A small tracked robot climbs wet glass on toothed belts. Each driving wheel is split at the middle of its belt, so that the belt can be slipped on during assembly. Design the one piece that serves as either half. Measure from the belt's middle plane and the shaft's axis.

- Belt: T5, 240 mm long, 15 mm wide, teeth 1.2 mm deep, back 1.0 mm thick. It also runs round an idler of the same size, 60 mm away. The belt's back carries a bonded rubber tread, 2.3 mm thick, which grips the glass.
- The belt must not wander off sideways.
- Shaft: 4.96 mm diameter. A 2 x 16 mm steel pin stands centrally across it, 4.0 mm from the middle plane, and drives this half.
- Torque: 0.39 N m for the whole wheel, 0.85 N m at worst, shared by two halves.
- A bush flange, up to 10 mm across, stands 9.7 mm from the middle plane.
- The glass passes 22 mm from the axis.
- Water and cleaner get in.
- 200,000 a year.

The belt fixes the tooth count: (240 - 2 x 60) / 5 = 24 teeth on each wheel. A whole wheel with two flanges would trap the mould, so each half carries one flange and opens toward the middle plane. One mould makes both.

Acetal suits it, as it slides well and hardly takes up water. The toothed part is 7.9 mm wide and the flange 1.6 mm thick, which leaves 0.2 mm to the bush. The flange's radius is 20.2 mm: 0.5 mm above the belt's back and 1.8 mm clear of the glass.

The pin lies in a walled slot, 16.6 mm long and about 2.1 mm wide at the pin. At worst a half takes 0.425 N m. With the pin bearing from radius 2.5 to 8 mm, that is 0.425 / (2 x 0.00525) = 40 N on each arm, or under 4 MPa.

Pockets between six 1 mm ribs keep the sections thin. The slot and the bore widen toward the open side, so the core draws out.

The part in build123d (millimetres):

```python
"""Sprocket half."""

import math
from functools import cache
from build123d import *

THIN = 1.6
DRAFT = 0.7
THIN_R = THIN / 2
ROOT_R = 0.5
BELT_TOOTH = 1.2
WHEEL_TEETH, WHEEL_R, WHEEL_FLANGE_R, WHEEL_W, WHEEL_FLANGE_T = 24, 18.7, 20.2, 15.8, 1.6  # T5 pulley
GROOVE_R, WHEEL_HUB_R, WHEEL_RIBS, WHEEL_RIB_T = 0.4, 4.6, 6, 1.0
SHAFT_D = 5.0
DRIVE_PIN = (2, 16)


def tan(degrees):
    return math.tan(math.radians(degrees))


def rounded(z, length, width, radius, at=(0, 0)):
    """A rectangle with round corners at height z."""
    with BuildSketch(Plane.XY.offset(z)) as sketch:
        with Locations(at):
            RectangleRounded(length, width, radius)
    return sketch.sketch


def outline(plane, corners):
    """A polygon through (x, y) or (x, y, corner radius)."""
    area = sum(a[0] * b[1] - a[1] * b[0] for a, b in zip(corners, corners[1:] + corners[:1]))
    with BuildSketch(plane) as sketch:
        Polygon(*[c[:2] for c in (corners if area > 0 else corners[::-1])], align=None)
        for x, y, radius in (c for c in corners if len(c) == 3):
            fillet(sketch.vertices().sort_by_distance((x, y, 0))[0], radius)
    return sketch.sketch


def drafted(sketch, height, mode=Mode.ADD, draft=DRAFT):
    """Extrudes along z, up or down, narrowing away from the sketch."""
    return extrude(sketch, abs(height), dir=(0, 0, math.copysign(1, height)), taper=draft, mode=mode)


def turned(profile, mode=Mode.ADD):
    """Revolves (radius, z) corners about z."""
    return revolve(outline(Plane.XZ, profile), Axis.Z, mode=mode)


def cones(places, z0, d0, z1, d1, mode=Mode.ADD):
    (z0, d0), (z1, d1) = sorted([(z0, d0), (z1, d1)])
    with Locations(*[(x, y, (z0 + z1) / 2) for x, y in places]):
        if d0 == d1:
            return Cylinder(d0 / 2, z1 - z0, mode=mode)
        return Cone(d0 / 2, d1 / 2, z1 - z0, mode=mode)


def bores(places, mouth, end, d, draft=0.0):
    """Round holes, d across at their mouths."""
    return cones(places, mouth, d, end, d - 2 * abs(end - mouth) * tan(draft), Mode.SUBTRACT)


def level_edges(part, z):
    """The edges of the flat faces at height z."""
    return part.faces().filter_by(Plane.XY).filter_by_position(Axis.Z, z - 0.01, z + 0.01).edges()


CENTRE = [(0, 0)]


def wheel_pockets(lug):
    """The pockets between a wheel's hub, ribs and rim. A lug of that length and width is left standing across the hub."""
    with BuildPart() as pockets:
        with BuildSketch() as plan:
            Circle(WHEEL_R - BELT_TOOTH - 2)
            Circle(WHEEL_HUB_R, mode=Mode.SUBTRACT)
            with PolarLocations(WHEEL_R / 2, WHEEL_RIBS):
                Rectangle(WHEEL_R, WHEEL_RIB_T, mode=Mode.SUBTRACT)
            if lug:
                Rectangle(*lug, mode=Mode.SUBTRACT)
            fillet(plan.vertices(), THIN_R)
        extrude(amount=WHEEL_W / 2)
    with BuildPart() as cores:
        for pocket in pockets.solids():
            add(pocket.draft([f for f in pocket.faces() if abs(f.normal_at().Z) < 0.1], Plane.XY, DRAFT))
        fillet(level_edges(cores, WHEEL_W / 2), ROOT_R)
    return cores.part


def wheel_half(bore, lug=None):
    """Two halves, open sides together, make a wheel with two flanges. z = 0 is the middle of the belt."""
    half = WHEEL_W / 2
    with BuildPart() as wheel:
        with BuildSketch() as teeth:
            Circle(WHEEL_R)
            with PolarLocations(WHEEL_R, WHEEL_TEETH):
                Polygon((-BELT_TOOTH - 0.1, -1.05), (0.3, -1.65), (0.3, 1.65), (-BELT_TOOTH - 0.1, 1.05), align=None, mode=Mode.SUBTRACT)
            fillet([v for v in teeth.vertices() if math.hypot(v.X, v.Y) < WHEEL_R - 1], GROOVE_R)
        extrude(amount=half)
        turned([(0, half), (WHEEL_R + 0.2, half), (WHEEL_FLANGE_R, half + 0.4), (WHEEL_FLANGE_R, half + WHEEL_FLANGE_T), (0, half + WHEEL_FLANGE_T)])
        add(wheel_pockets(lug), mode=Mode.SUBTRACT)
        bores(CENTRE, half + WHEEL_FLANGE_T, 0, bore, -0.55)
    return wheel.part


@cache
def make_sprocket_half():
    """A walled slot across the hub takes its drive pin."""
    half, (d, length) = WHEEL_W / 2, DRIVE_PIN
    with BuildPart() as wheel:
        add(wheel_half(SHAFT_D + 0.06, (length + 3.8, d + 2 * THIN)))
        drafted(rounded(0, length + 0.6, d + 0.16, 0.3), half, Mode.SUBTRACT, 0.55)
    return wheel.part


result = make_sprocket_half()
```
